At a robot's elbow one body joins the lower arm's reducer to the forearm. From the elbow axis (x forward, y left, z up), the reducer seats at y = −82 with a 182 mm spigot and twelve M10 screws on a 202 mm circle. Its motor, 168 mm over the corners, reaches y = 180 and must come out leftwards. The forearm turns at z = 175 in two 100 × 140 mm taper roller bearings, their outer rings' backs at x = 209 and 254. A plate with three more motors bolts on at x = 108 and reaches back to x = −95. A 17 × 40 × 12 mm bearing sits at y = 99.75, z = 175, against x = 206. The forearm bearings carry 910 N m and the reducer peaks at 3,000 N m. Gears ahead of the plate run in oil; outside there is coolant. The roof carries 15 kg of equipment. 1,000 a year.

The housing hangs far out on the arm and encloses four motors and a gearbox, so I cast it in A356. At this volume sand moulds with cores give the closed shape without costly dies.

Most walls are 7 mm. Metal goes where the loads pass: 15 mm round the reducer's seat and 25 mm in the front wall under the forearm's nose. 10 mm ribs tie that wall to a bulkhead at x = 108, which carries the motor plate and, together with it, closes off the oil.

The bearing seats are bored to 139.92 mm and the housing is warmed to take the rings. Aluminium outgrows steel by about 0.0013 mm per kelvin here, so the 0.08 mm of grip lasts for roughly 60 K of warming.

The rear is open at x = −120 for the three motors. A 174 mm hatch on the left passes the elbow's own motor. Two roof bosses have M8 threads, 16 mm deep, for equipment.

The model, in FreeCAD:

```python
"""Elbow housing."""

import math
import FreeCAD as App
import Part
from FreeCAD import Vector

FRONT = Vector(1, 0, 0)
REAR = Vector(-1, 0, 0)
LEFT = Vector(0, 1, 0)
RIGHT = Vector(0, -1, 0)
UP = Vector(0, 0, 1)
PITCH = {5: 0.8, 6: 1, 8: 1.25, 10: 1.5, 14: 1.5}  # M14 is the oil plugs' fine thread
DRILL_POINT = 140
DRAFT = 1.5
STOCK = 3  # machining stock on castings
LEAD = 0.5  # lead-in chamfers
SEAT_PLAY = 0.06  # milled seats of the reducers are this much over their size
FACE_GROOVES = {2: (3, 1.5)}  # O-rings in faces, by cord: the groove's width and depth


class Holes:
    """Like holes: their mouths, the way out of the metal, and a spot face or counterbore (diameter, height) above each."""

    def __init__(self, at, out, d, depth, kind, seat=None, fine=None):
        self.at = at
        self.out = out
        self.d = d
        self.depth = depth
        self.kind = kind
        self.seat = seat
        self.pitch = fine or PITCH.get(d)


def plane(at=(0, 0, 0), out=UP, turn=0):
    """The plane through at that looks along out. Its u runs along y on planes that look along x, else along x."""
    c, s = math.cos(math.radians(turn)), math.sin(math.radians(turn))
    u = Vector(0, c, s) if out.x else Vector(c, 0, s) if out.y else Vector(c, s, 0)
    return App.Placement(Vector(at), App.Rotation(u, out.cross(u), out, "ZXY"))


def ring(at, out, circle, angles, first=0):
    """Points on a bolt circle, at these angles or so many evenly spaced."""
    angles = [first + 360 * k / angles for k in range(angles)] if isinstance(angles, int) else angles
    return [plane(at, out, a).multVec(Vector(circle / 2, 0, 0)) for a in angles]


def oblong(u0, u1, v0, v1, radius=0):
    return [(u0, v0, radius), (u1, v0, radius), (u1, v1, radius), (u0, v1, radius)]


def centred(size, radius=0):
    return oblong(-size[0] / 2, size[0] / 2, -size[1] / 2, size[1] / 2, radius)


def shifted(point, way, by=1):
    return Vector(point) + way * by


def sync_hole(at, out):
    """Each joint has one on either side. At zero the two lie in one plane with the axis, and take the pins of the calibration gauge"""
    return Holes([at], out, 6, 7, "ream")


def centres(a, b):
    return a[0] * (a[1] + b[1]) / 2


ELBOW_RISE = 175
REDUCER_3_FLANGE, REDUCER_3_SPIGOT = 222, 182
REDUCER_3_BOLTS = (202, 12, 10)  # bolt circle, number, thread
COUNTER_PINION = (1.5, 17)  # module, teeth
GEAR_4 = (1.5, 116)
BEARINGS = {  # name: designation, bore, outside, width
    "Counter": ("BEARING 6203", 17, 40, 12),
}
CUPS = {"Tube": 20}  # ISO 355: width of the outer ring
PORT_THREAD, PORT_PITCH, PORT_DEEP = 16, 1.5, 14  # M16 x 1.5 of the air and signal ports for the tool
REDUCER_3_AT = (0, -82, 0)
DAMPER_POST = 50
ELBOW_SIDE = [(-163, -68, 40), (-45, -131, 80), (70, -131, 100), (215, 6, 40), (215, 314, 40), (20, 335, 300), (-136, 303, 40), (-181, 212, 60), (-181, 70, 100)]
ELBOW_RIGHT = -98
ELBOW_LEFT = 218
ELBOW_EDGE = 30
ELBOW_WALL = 7
RIM = -120
NOSE_END, NOSE = 285, [(0, 178), (95, 178), (95, 215), (91, 288), (0, 291)]
NOSE_ROOT = [(0, 178), (130, 178), (130, 187), (94.9, 222, 22), (93, 240), (0, 240)]  # the blend between nose and housing
RIM_BEAD = (19, 20, 266)  # inside the rim, and feeds the lugs of the cover's screws: its wall, its width, its upper ends
COVER_TAPS = Holes([(RIM, y, z) for y in (ELBOW_RIGHT + 12, ELBOW_LEFT - 13) for z in (255, 160, 65)] + [(RIM, y, -70) for y in (-25, 140)], REAR, 6, 14, "tap")
CASE_3_TAPS = Holes(ring(REDUCER_3_AT, RIGHT, *REDUCER_3_BOLTS[:2]), RIGHT, REDUCER_3_BOLTS[2], 21, "tap")
DAMPER_3_TAP = Holes(ring((0, -172, 0), RIGHT, 318, [37.5]), RIGHT, 6, 11, "tap")
POST_3_ROOT = [(0, -46), (26, -46), (30, -62, 20), (44, -75), (44.5, -80), (0, -80)]
HATCH_AT, HATCH_BORE = (0, ELBOW_LEFT - 4, 0), 174  # motor 3 is changed through it
HATCH = 198
HATCH_TAPS = Holes(ring(HATCH_AT, LEFT, 187, 6), LEFT, 5, 7.5, "tap")
CLAMP_TAPS = Holes(ring((NOSE_END, 0, ELBOW_RISE), FRONT, 160, 8, 22.5), FRONT, 6, 14, "tap")
INLET_AT = (212, -38, 44)
INLET_BORE = 32
INLET_SIZE, INLET_GROOVE = (48, 62), 40
INLET_TAPS = Holes([(INLET_AT[0], INLET_AT[1] + y, INLET_AT[2] + z) for y in (-17, 17) for z in (-25, 25)], FRONT, 5, 11.5, "tap")
TOOL_OUTLETS = Holes([(209, y, 36) for y in (100, 140)], FRONT, PORT_THREAD, PORT_DEEP, "tap", (26, 6), fine=PORT_PITCH)  # air, signals
NOSE_TAP = Holes([(274, 90.5, ELBOW_RISE)], LEFT, 6, 10, "tap")  # for the first clip of the dress pack
ELBOW_SYNC = [sync_hole((0, ELBOW_RIGHT, 120), RIGHT), sync_hole((NOSE_END - 8, 0, ELBOW_RISE + 92), UP)]
EQUIPMENT_TAPS = Holes([(170, y, 328) for y in (30, 100)], UP, 8, 16, "tap", (26, 4))
TOP_FLUTES = [(-70, y, 314) for y in (85, 150)]
ROOF_PAD = (14, 116, 301)  # under these threads and the oil filler: y from, y to, underside. It runs from the bulkhead to the front wall, which feed it
ELBOW_PLUGS = [Holes([(146, 65, 315)], UP, 14, 18, "tap", (24, 8)), Holes([(155, ELBOW_LEFT - 2, 105)], LEFT, 14, 18, "tap", (24, 4))]
BULKHEAD = 108
BULKHEAD_T = 12
GEARBOX_FLOOR = 69
GEARBOX_FRONT = 180
FRONT_WALL, RIB_T, TOP_RIBS, TOP_RIB_Z = 190, 10, (-40, 5), 268  # the wall under the nose is 25 thick, and ribs tie it to the bulkhead
SIDE_RIB = [(BULKHEAD, ELBOW_LEFT), (BULKHEAD, 174), (140, 174), (FRONT_WALL, 131), (200, 131), (200, ELBOW_LEFT)]
SEAT_WALL, SEAT_WEB = 15, [(ELBOW_RIGHT, -120), (-10, -120), (-30, -60, 30), (-30, 20, 40), (20, 60), (ELBOW_RIGHT, 60)]  # round reducer 3; the bulkhead runs on down beside its seat
GEARBOX_WINDOW = [(-54, 140, 20), (-10, 83, 30), (170, 83, 58), (170, 267, 67), (-54, 267, 75)]
MOTOR_PLATE_TAPS = Holes([(BULKHEAD, y, z) for y, z in ((-62, 232), (-52, 270), (55, 279), (160, 270), (68, 68), (-28, 66))], REAR, 6, 13.5, "tap")
MOTOR_PLATE_DOWELS = Holes([(BULKHEAD, y, z) for y, z in ((-30, 275), (84, 70))], REAR, 6, 9, "ream")
COUNTER_Y = centres(COUNTER_PINION, GEAR_4)
CUP_BACK, CUP_SEAT, CAGE_ROOM = 209, 139.92, 135
CUP_FACE = CUP_BACK - CUPS["Tube"]
COUNTER_SEAT = 194
COUNTER_FLOOR = COUNTER_SEAT + BEARINGS["Counter"][3]


def outline(corners, on=App.Placement(), inset=0):
    """A face through corners (u, v) or (u, v, radius)."""
    points = [Vector(c[0], c[1], 0) for c in corners]
    edges, ends = [], []
    for before, here, after, corner in zip(points[-1:] + points, points, points[1:] + points[:1], corners):
        radius = corner[2] if len(corner) > 2 else 0
        a, b = (before - here).normalize(), (after - here).normalize()
        half = a.getAngle(b) / 2
        if inset:
            here = here + (a + b).normalize() * (inset / math.sin(half))
            radius -= inset
        if radius:
            reach = radius / math.tan(half)
            end = [here + a * reach, here + (a + b).normalize() * (radius * (1 / math.sin(half) - 1)), here + b * reach]
        else:
            end = [here]
        ends.append([on.multVec(p) for p in end])
    for this, following in zip(ends, ends[1:] + ends[:1]):
        if len(this) > 1:
            edges.append(Part.Arc(*this).toShape())
        if (following[0] - this[-1]).Length > 1e-6:
            edges.append(Part.LineSegment(this[-1], following[0]).toShape())
    return Part.Face(Part.Wire(edges))


def prism(corners, on, height):
    return outline(corners, on).extrude(on.Rotation.multVec(Vector(0, 0, height)))


def spin(profile, on):
    """Revolves corners (radius, height) about the plane's normal."""
    upright = App.Placement(Vector(0, 0, 0), App.Rotation(Vector(1, 0, 0), 90))
    face = outline(profile, on * upright)
    return face.revolve(on.Base, on.Rotation.multVec(Vector(0, 0, 1)), 360)


def boss(at, out, d, above, below, draft=2 * DRAFT):
    """A cast boss round at, d across at its top, with draft."""
    return spin([(0, above), (d / 2, above), (d / 2 + (above + below) * math.tan(math.radians(draft)), -below), (0, -below)], plane(at, out))


def post_radius(below):
    """A damper's post, so far from its faced tip."""
    return DAMPER_POST / 2 + below * math.tan(math.radians(DRAFT))


def damper_post(tap, length):
    return spin([(0, STOCK), (post_radius(-STOCK), STOCK), (post_radius(length), -length), (0, -length)], plane(tap.at[0], tap.out))


def bore(at, out, d, height, fit=False):
    """A round seat or face: the middle of its floor, and its height from there."""
    r = d / 2
    mouth = [(r, height - LEAD), (r + LEAD, height)] if fit else [(r, height)]
    return spin([(0, 0), (r, 0), *mouth, (0, height)], plane(at, out))


def pocket(at, out, corners, height):
    """A milled pocket or face: a point of its floor, and its corners (u, v, radius) about that point."""
    return prism(corners, plane(at, out), height)


def round_groove(at, out, d, cord=2):
    """An O-ring's groove in a face."""
    width, depth = FACE_GROOVES[cord]
    return spin(oblong((d - width) / 2, (d + width) / 2, -depth, 0), plane(at, out))


def post_face(tap):
    return bore(tap.at[0], tap.out, DAMPER_POST + 4, STOCK)


def drilled(holes):
    """Diameter and full depth of the drill that goes first."""
    if holes.kind == "tap":
        return round(holes.d - holes.pitch + 0.01, 1), holes.depth + 2 * holes.pitch
    return round(holes.d - 0.2, 1), holes.depth + 0.5


def drill(holes):
    (core, deep), r = drilled(holes), holes.d / 2
    profile = [(0, -deep - core / 2 / math.tan(math.radians(DRILL_POINT / 2))), (core / 2, -deep)]
    profile += [(core / 2, -holes.depth), (r, -holes.depth), (r, 0)]
    profile += [(holes.seat[0] / 2, 0), (holes.seat[0] / 2, holes.seat[1]), (0, holes.seat[1])] if holes.seat else [(0, 0)]
    return Part.makeCompound([spin(profile, plane(p, holes.out)) for p in holes.at])


def seen_from_rear(corners):
    """Corners (y, z) for a plane that looks to the rear."""
    return [(c[0], -c[1], *c[2:]) for c in corners]


def cushion(corners, right, left, edge, wall=0):
    """A side view drawn out both ways from y = 0 with draft and rounded edges, or the room inside its wall."""
    sections = []
    for y in (right + wall, 0, left - wall):
        inset = wall + abs(y) * math.tan(math.radians(DRAFT))
        sections.append(outline(corners, plane((0, y, 0), RIGHT), inset).OuterWire)
    body = Part.makeLoft(sections, True, True)
    ends = sorted(body.Faces, key=lambda f: f.CenterOfMass.y)
    return body.makeFillet(edge - wall, ends[0].Edges + ends[-1].Edges)


def block(x0, x1, y0, y1, z0, z1):
    return Part.makeBox(x1 - x0, y1 - y0, z1 - z0, Vector(x0, y0, z0))


ELBOW_CUTS = [
    pocket((RIM, 0, 0), REAR, seen_from_rear(oblong(ELBOW_RIGHT - 4, ELBOW_LEFT + 4, -98, 312)), STOCK),
    pocket((BULKHEAD, 0, 0), REAR, seen_from_rear([(-76, 137, 32), (-50, 114, 2), (-50, 25, 32), (195, 25, 32), (195, 291, 32), (-76, 291, 32)]), 2),
    bore((COUNTER_SEAT, COUNTER_Y, ELBOW_RISE), REAR, 44, COUNTER_SEAT - GEARBOX_FRONT),
    bore((COUNTER_FLOOR, COUNTER_Y, ELBOW_RISE), REAR, *BEARINGS["Counter"][2:], fit=True),
    bore((COUNTER_FLOOR + 1, COUNTER_Y, ELBOW_RISE), REAR, 32, 1),
    drill(COVER_TAPS), drill(MOTOR_PLATE_TAPS), drill(MOTOR_PLATE_DOWELS),
    bore((NOSE_END, 0, ELBOW_RISE), FRONT, 196, 6),
    bore((CUP_FACE, 0, ELBOW_RISE), FRONT, CUP_SEAT, NOSE_END - CUP_FACE, True),
    bore((GEARBOX_FRONT, 0, ELBOW_RISE), FRONT, CAGE_ROOM, CUP_FACE - GEARBOX_FRONT),
    drill(CLAMP_TAPS),
    pocket(INLET_AT, FRONT, centred((INLET_SIZE[0] + 4, INLET_SIZE[1] + 4), 7), 8),
    round_groove(INLET_AT, FRONT, INLET_GROOVE),
    drill(TOOL_OUTLETS),
    bore(shifted(INLET_AT, REAR, 18), FRONT, INLET_BORE, 18),
    drill(INLET_TAPS),
    bore(REDUCER_3_AT, RIGHT, REDUCER_3_FLANGE + 4, 17),
    bore(shifted(REDUCER_3_AT, LEFT, 31), RIGHT, REDUCER_3_SPIGOT + SEAT_PLAY, 31, True),
    drill(CASE_3_TAPS), post_face(DAMPER_3_TAP), drill(DAMPER_3_TAP),
    bore(HATCH_AT, LEFT, HATCH + 2, 4),
    bore(shifted(HATCH_AT, RIGHT, 15), LEFT, HATCH_BORE, 15, True),
    drill(HATCH_TAPS),
    drill(EQUIPMENT_TAPS), bore(NOSE_TAP.at[0], LEFT, 40, STOCK), drill(NOSE_TAP),
    *[drill(plug) for plug in ELBOW_PLUGS],
]


def elbow_shape(wall):
    return cushion(ELBOW_SIDE, ELBOW_RIGHT, ELBOW_LEFT, ELBOW_EDGE, wall)


def elbow_skin():
    """Behind the rim it runs on into its core print."""
    tube = plane((0, 0, ELBOW_RISE), FRONT)
    skin = spin(NOSE_ROOT, tube).common(block(0, NOSE_END, ELBOW_RIGHT + 0.5, ELBOW_LEFT, 0, 350))
    pieces = [
        elbow_shape(0),
        spin(NOSE, tube),
        damper_post(DAMPER_3_TAP, 78),
        spin(POST_3_ROOT, plane(DAMPER_3_TAP.at[0], RIGHT)),
    ]
    pieces += [boss(at, UP, 22, 2, 16) for at in EQUIPMENT_TAPS.at]
    for piece in pieces:
        skin = skin.fuse(piece)
    return skin.removeSplitter()


def elbow_core():
    """The motor room, the gearbox ahead of the bulkhead, and the cable way under its floor"""
    tube = plane((0, 0, ELBOW_RISE), FRONT)
    core = elbow_shape(ELBOW_WALL)
    core = core.cut(block(-200, RIM + RIM_BEAD[1], ELBOW_RIGHT, ELBOW_LEFT, -150, RIM_BEAD[2]))
    core = core.fuse(elbow_shape(RIM_BEAD[0]))

    walls = [
        block(BULKHEAD - 2, BULKHEAD + BULKHEAD_T + 4, ELBOW_RIGHT, ELBOW_LEFT, 52, 350),
        block(BULKHEAD, 230, ELBOW_RIGHT, ELBOW_LEFT, GEARBOX_FLOOR, GEARBOX_FLOOR + BULKHEAD_T),
        block(FRONT_WALL, 230, ELBOW_RIGHT, ELBOW_LEFT, GEARBOX_FLOOR, 350),
    ]
    for y in TOP_RIBS:
        walls.append(block(BULKHEAD, 230, y - RIB_T / 2, y + RIB_T / 2, TOP_RIB_Z, 350))
    walls += [
        prism(SIDE_RIB, plane((0, 0, ELBOW_RISE - RIB_T / 2)), RIB_T),
        block(-90, BULKHEAD, ELBOW_RIGHT, ELBOW_RIGHT + SEAT_WALL, -150, 200),
        block(BULKHEAD, 230, ELBOW_RIGHT, ELBOW_RIGHT + SEAT_WALL, -150, GEARBOX_FLOOR),
        prism(SEAT_WEB, plane((BULKHEAD - 2, 0, 0), FRONT), 2 * BULKHEAD_T),
    ]
    for wall in walls:
        core = core.cut(wall)
    core = core.fuse(prism(GEARBOX_WINDOW, plane((BULKHEAD - 5, 0, 0), FRONT), BULKHEAD_T + 12))

    metal = [
        spin(oblong(0, 82, GEARBOX_FRONT + 1, 230), tube),
        spin([(0, -100), (128, -100), (128, -72), (114, -52), (0, -52)], plane(out=LEFT)),
        block(INLET_AT[0] - 16, 230, INLET_AT[1] - 26, INLET_AT[1] + 26, -10, GEARBOX_FLOOR + 1),
    ]
    for x, y, z in TOOL_OUTLETS.at:
        metal.append(boss((x, y, z), REAR, 30, 10, 0))
        metal.append(block(x - 10, 230, y - 9, y + 9, z, GEARBOX_FLOOR + 1))
    metal.append(block(BULKHEAD, 230, *ROOF_PAD, 350))
    metal.append(spin(oblong(0, 106, -13, 0), plane(HATCH_AT, LEFT)))
    for at in MOTOR_PLATE_TAPS.at:
        metal.append(boss(at, FRONT, 14, 19, 0))
    for piece in metal:
        core = core.cut(piece)

    for flute in TOP_FLUTES:
        core = core.cut(prism(oblong(RIM + 12, -8, flute[1] - 20, flute[1] + 20, 19), plane((0, 0, flute[2] - ELBOW_WALL)), 33))
        core = core.fuse(pocket(flute, UP, oblong(-70, 55, -13, 13, 12), 22))
    for at in COVER_TAPS.at:
        lug = centred((18, 18), 6) if at[2] > 0 else oblong(-7, 7, -34, 9, 6)
        core = core.cut(prism(lug, plane(shifted(at, REAR, 5), FRONT), 28))
    core = core.cut(boss(DAMPER_3_TAP.at[0], LEFT, 84, 88, 0))
    core = core.cut(boss(ELBOW_PLUGS[1].at[0], RIGHT, 28, 14, 0))

    core = core.fuse(spin([(0, 170), (62, 170), (62, 194), (67, 196), (67, 330), (0, 333)], tube))
    core = core.fuse(spin([(0, -40), (88, -40), (88, -60), (68, -62), (68, -70), (87, -72), (86, -130), (0, -130)], plane(out=LEFT)))  # leaves a ledge to clamp on
    core = core.fuse(spin([(0, -20), (84, -20), (83, 36), (0, 36)], plane(HATCH_AT, LEFT)))
    core = core.fuse(block(-200, RIM - STOCK, -120, 220, -150, 350))
    return core.removeSplitter()


casting = elbow_skin().cut(elbow_core())
for cut in ELBOW_CUTS + [drill(hole) for hole in ELBOW_SYNC]:
    casting = casting.cut(cut)

result = casting.removeSplitter()
Part.show(result)
```
